On the front of a laboratory centrifuge, users set time and speed with six keys, often in wet gloves. This film is what they touch, and it closes the panel.

It lies in a recess of 74 × 59.5 mm, 0.7 mm deep, and should not stand out of it. From the recess's centre, x to the right and y up:
- Switches at (±23.5, −3), (±11, −3) and (±17, −17.5). Their stems, 3.5 mm across, end 0.2 mm above the recess's floor and travel 0.25 mm. A press should take 2 to 4 N.
- Two displays of 15 × 14 mm at (±17, 14), and 3 mm lamps at (5.5, 19) and (5.5, 9). They must be seen clearly. A clear filter, 55 × 20 mm, lies behind them, centred on (0, 14).
- Four screw heads, 5.6 mm across, at (±32.5, ±25), flush with the floor, to be hidden.

We make 2,000 machines a year.

A key that is felt through a glove needs a raised top on a film that still gives. I form it from 0.254 mm polycarbonate sheet, which takes shallow shapes well under heat and springs back after a press.

Each key rises 0.4 mm on a 45° slope. On 0.05 mm of adhesive, its underside then clears the switch's stem by 0.25 mm. A flat film would hold every stem down by 0.15 of its 0.25 mm. Before adhesive, the tops lie 0.654 mm above the recess's floor, just inside its 0.7 mm. That leaves 0.046 mm for the adhesive under the film. Even a 0.05 mm transfer tape lifts the tops to 0.704 mm, so as drawn they stand just out of the recess, with nothing left for tolerances; one of 0.13 mm would lift them 0.08 mm out. The keys' rise must come down to 0.3 mm: on the 0.05 mm tape the tops then lie at 0.604 mm, and the undersides still clear the stems by 0.15 mm. The upper four keys are 10 mm across, the lower two 12.

Displays and lamps show through openings, so the film does not dim them. The filter, glued behind, closes these and overlaps the display windows by 3 mm all round. The windows' corners have a radius of 1.1 mm, so a 2 mm cutter can rout them.

At 73 × 58.5 mm the film drops into its recess with 0.5 mm to spare on each side, and covers the screw heads by at least 1.2 mm.

The model, in CadQuery:

```python
"""Keypad film."""

import cadquery as cq


def pair(x, y):
    return [(-x, y), (x, y)]


FILM, FILM_T, EMBOSS = (73, 58.5), 0.254, 0.4  # film of 10 mil
KEYS = [(-23.5, -3, 10), (-11, -3, 10), (11, -3, 10), (23.5, -3, 10), (-17, -17.5, 12), (17, -17.5, 12)]
DIGITS, DISPLAY, WINDOW_R = pair(17, 14), (15, 14), 1.1
LAMPS, LAMP_D = [(5.5, 19), (5.5, 9)], 3

windows = (
    cq.Workplane("XY")
    .pushPoints(DIGITS)
    .rect(*DISPLAY)
    .extrude(FILM_T)
    .edges("|Z")
    .fillet(WINDOW_R)
)
lamps = cq.Workplane("XY").pushPoints(LAMPS).circle(LAMP_D / 2).extrude(FILM_T)

result = (
    cq.Workplane("XY")
    .rect(*FILM)
    .extrude(FILM_T)
    .edges("|Z")
    .fillet(1)
    .cut(windows)
    .cut(lamps)
)

for x, y, d in KEYS:
    key = cq.Solid.makeCone(d / 2 + EMBOSS, d / 2, EMBOSS, pnt=cq.Vector(x, y, 0))
    result = result.union(cq.Workplane(obj=key.translate(cq.Vector(0, 0, FILM_T))))
    result = result.cut(cq.Workplane(obj=key))
```
